The mesh of a 14-tooth pinion with a 78-tooth gear, both of module 1, must be set when a robot's wrist is assembled. The part wanted holds the pinion's bearings in a 20 mm housing bore, nominally 46 mm from the gear's axis, and should shift the pinion by at least 0.1 mm either way. From its rear end, a 16 mm ball bearing 5 mm wide sits at 0 to 5 mm, and a pressed needle cup, 16 mm across, at 20 to 30 mm. An M6 set screw in the housing bears on its side 11.5 mm from the rear. Only the front end can be reached, past pinion teeth 16.8 mm across. Tooth load peaks at 1,100 N. It works in grease; 2,000 are needed a year.

Turning an eccentric sleeve moves the pinion without loose shims. The outside is ground 0.15 mm off the bore's centre, which changes the play between the teeth by up to 2 × tan 20° × 0.15 = 0.11 mm either way.

C45 is turned and bored on one axis, so both bearings line up, and the outside is then ground on an offset mandrel. Between the bearing seats the bore narrows to 14 mm, which gives each bearing a shoulder. The thinnest wall, over the seats, is still 1.85 mm.

A groove 7.5 mm wide takes the set screw. It lies over the thicker middle, and any burr stays below the outside, so the sleeve can still be turned and drawn out. A slot in the front face, 3.2 mm wide and 2 mm deep, reaches out beyond the pinion's teeth for a hooked driver.

CAD program (CadQuery, mm):

```python
"""Eccentric sleeve. The bore's axis is z; the rear end lies at z = 24.5 and the front end at z = 54.5."""

import cadquery as cq

TIGHT = 0.02
SMALL_BEARING = (8, 16, 5)
NEEDLE_BEARING = (12, 16, 10)
LAY_BEARINGS = (24.5, 44.5)
ECCENTRIC, ECCENTRIC_FRONT, THROW, ECCENTRIC_GROOVE, ECCENTRIC_SCREW = 20, 54.5, 0.15, (18.5, 7.5), 36  # the pinion's sleeve
ECCENTRIC_SLOT = (3.175, 2)

rear, front, c, waist = SMALL_BEARING[1] / 2, (NEEDLE_BEARING[1] - TIGHT) / 2, 0.3, NEEDLE_BEARING[1] / 2 - 1
start, shoulder = LAY_BEARINGS[0], LAY_BEARINGS[0] + SMALL_BEARING[2]
(floor, width), (slot, depth) = ECCENTRIC_GROOVE, ECCENTRIC_SLOT

bore = (
    cq.Workplane("XZ")
    .polyline([
        (0, start),
        (rear + c, start), (rear, start + c), (rear, shoulder), (waist, shoulder),
        (waist, LAY_BEARINGS[1]), (front, LAY_BEARINGS[1]), (front, ECCENTRIC_FRONT - c), (front + c, ECCENTRIC_FRONT),
        (0, ECCENTRIC_FRONT),
    ])
    .close()
    .revolve(360, (0, 0, 0), (0, 1, 0))
)

groove = (
    cq.Workplane("XY", origin=(0, 0, ECCENTRIC_SCREW - width / 2))
    .circle(floor / 2 + 4)
    .circle(floor / 2)
    .extrude(width)
)

key_slot = (
    cq.Workplane("XY", origin=(0, 0, ECCENTRIC_FRONT - depth))
    .box(ECCENTRIC, slot, depth, centered=(False, True, False))
)

sleeve = (
    cq.Workplane("XY", origin=(0, THROW, start))
    .circle((ECCENTRIC - TIGHT / 2) / 2)
    .extrude(ECCENTRIC_FRONT - start)
    .cut(bore)
    .cut(groove)
    .cut(key_slot)
)

result = sleeve
```
